We need the moving half of a drone arm's folding joint: it swings on a pin, and locks rigid when a threaded sleeve is tightened over it.

Stations x run outward from the pin along the arm; y runs from the arm's axis toward the pin.
- Pin at y = 33, in two flanged bushes of 8 mm outside diameter.
- It swings in a slot 36 mm wide, with its floor at y = 8 and its back at x = -14.5. A 1.5 mm friction ring goes on one side, a 1 mm bush flange and 0.5 mm of play on the other.
- The fixed half ends in a flat ring at x = 40, 42 mm inside and open where the slot runs out through it.
- The lock sleeve has a 50 mm bore up to a shoulder at x = 50, which must pull this part against that ring.
- The carbon arm tube, 40 x 36 mm, starts at x = 50. An M3 screw at x = 105 has to point straight down in all four arms, which sit rolled 18° one way or the other, either way up.
- Up to 16 mm of cables pass through.

Load: 250 N up at x = 468. 4,000 a year.

Locked, the part works as a flanged tube; unlocked, as a hinge knuckle. A slice of 6061 extrusion shaped like a keyhole contains both. It is turned for the collar and spigot, milled for the knuckle, and anodised.

The collar is 49.4 mm across and 10 mm thick, from x = 40 to 50, so the sleeve's shoulder squeezes it against the fixed ring. Inboard of x = 40, everything below y = 18 is cut away. What remains is a lug 33 mm wide, rounded to 10 mm about the pin, and the cables have room beside it.

A 35.8 mm spigot runs 64 mm into the carbon tube, with 0.1 mm for glue. With a 29 mm bore for the cables, its root sees 250 x 418 / 2,565 = 41 MPa.

Four M3 threads, 18° either side of top and bottom, let one part serve every arm: one of them always points straight down.

The model, in CadQuery:

```python
"""Hinge tongue."""

import cadquery as cq

HINGE_ROLL = 18  # front arms rise and rear arms sink as they fold, so that they pass each other
GLUE = 0.1
PIN_OFFSET = 33
EAR_REACH = 43
EAR_END = 16
EAR_EDGE = 0.5
SPLIT = 40
COLLAR_END = 50
TONGUE_SPIGOT = 114
COLLAR_D, TONGUE_BORE, TONGUE_FACE, TONGUE_NECK = 49.4, 29, 18, 20
KNUCKLE_R = 10
KNUCKLE_HALF = 16.5
BUSH_D = 8
SLEEVE_STOP = 105
TUBE_D = 40
TUBE_WALL = 2
TAP = 3

TUBE_SPIGOT = TUBE_D - 2 * (TUBE_WALL + GLUE)
LENGTH = TONGUE_SPIGOT + KNUCKLE_R

# (diameter, station)
TONGUE_TURNED = [
    (0, TONGUE_SPIGOT),
    (TUBE_SPIGOT - 2, TONGUE_SPIGOT),
    (TUBE_SPIGOT, TONGUE_SPIGOT - 1),
    (TUBE_SPIGOT, COLLAR_END),
    (COLLAR_D - 1.4, COLLAR_END),
    (COLLAR_D, COLLAR_END - 0.7),
    (COLLAR_D, TONGUE_NECK),
    (2 * PIN_OFFSET, EAR_END),
    (96, EAR_END),
    (96, -KNUCKLE_R),
    (0, -KNUCKLE_R),
]

# A tube with a lug along one side, as both hinge halves are extruded
lug = (
    cq.Workplane("XY", origin=(-KNUCKLE_R, 0, 0))
    .box(LENGTH, EAR_REACH, 2 * KNUCKLE_HALF, centered=(False, False, True))
    .edges("|X and >Y")
    .fillet(EAR_EDGE)
)
section = cq.Workplane("YZ", origin=(-KNUCKLE_R, 0, 0))
bore = section.circle(TONGUE_BORE / 2).extrude(LENGTH)
tongue = section.circle((COLLAR_D + 0.6) / 2).extrude(LENGTH).union(lug).cut(bore)

# A body of revolution about X
turned = (
    cq.Workplane("XY")
    .polyline([(station, d / 2) for d, station in TONGUE_TURNED])
    .close()
    .revolve(360, (0, 0, 0), (1, 0, 0))
)
tongue = tongue.intersect(turned)

# Open one side up to the tongue's face
tongue = tongue.cut(
    cq.Workplane("XY", origin=(-20, -30, 0)).box(SPLIT + 20, TONGUE_FACE + 30, 60, centered=(False, False, True))
)

# Round the knuckle
knuckle = (
    cq.Workplane("XY", origin=(-KNUCKLE_R, TONGUE_FACE, 0))
    .box(2 * KNUCKLE_R, EAR_REACH - TONGUE_FACE, 60, centered=(False, False, True))
    .edges("|Z and <X")
    .fillet(KNUCKLE_R)
)
corners = (
    cq.Workplane("XY", origin=(-20, TONGUE_FACE - 1, 0))
    .box(20, EAR_REACH - TONGUE_FACE + 2, 60, centered=(False, False, True))
    .cut(knuckle)
)
tongue = tongue.cut(corners)

# Pin hole
tongue = tongue.cut(cq.Workplane("XY", origin=(0, PIN_OFFSET, 0)).circle(BUSH_D / 2).extrude(30, both=True))

# Tapped holes at the major diameter, one points straight down in each of the four arms
for roll in (HINGE_ROLL, -HINGE_ROLL):
    holes = (
        cq.Workplane("XY", origin=(SLEEVE_STOP, 0, 0))
        .circle(TAP / 2)
        .extrude(TUBE_D / 2 - TUBE_WALL, both=True)
        .rotate((0, 0, 0), (1, 0, 0), roll)
    )
    tongue = tongue.cut(holes)

result = tongue
```
